On the shaft of a small motor, a spacer fills what is left between the first bearing and a circlip. The datum is the shaft's axis and the bearing's outer face.

- Shaft: 9.98 mm.
- Bearing: the inner ring is 11.2 mm across. Its shield begins at 11.3 mm, at least 0.15 mm below the face. The fixed outer ring begins at 14 mm and mustn't be touched.
- Circlip: 1 mm thick, in a groove of 9.6 mm.
- The space varies from motor to motor between 0.5 and 1.3 mm, and is gauged at assembly. It must be filled to within 0.1 mm.
- Load: a steady preload of 7 N; the spacer turns with the shaft.
- Damp air.
- One a motor, 3,000 a year.

The space varies by 0.8 mm, so no single thickness will do. The washer is stocked from 0.5 to 1.2 mm in steps of 0.1 mm, and the fitter takes the thickest that goes in. The nominal one is 0.7 mm.

Brass C360 turns and parts cleanly from bar and doesn't rust. Thickness is then only a matter of where the parting tool cuts, with no tool to buy for each step. Tumbling takes off the burrs, which would spoil the gauged fit.

The bore of 10.1 mm slips over the shaft with 0.12 mm of play. The outside is 11.8 mm: it covers the whole face of the inner ring, passes over the set-back shield without touching, and stays 1.1 mm inside the fixed outer ring.

The model, in CadQuery:

```python
"""Washer."""

import cadquery as cq

WASHER_D, WASHER_BORE, WASHER_T = 11.8, 10.1, 0.7

result = (
    cq.Workplane("XY")
    .circle(WASHER_D / 2)
    .circle(WASHER_BORE / 2)
    .extrude(WASHER_T)
)
```
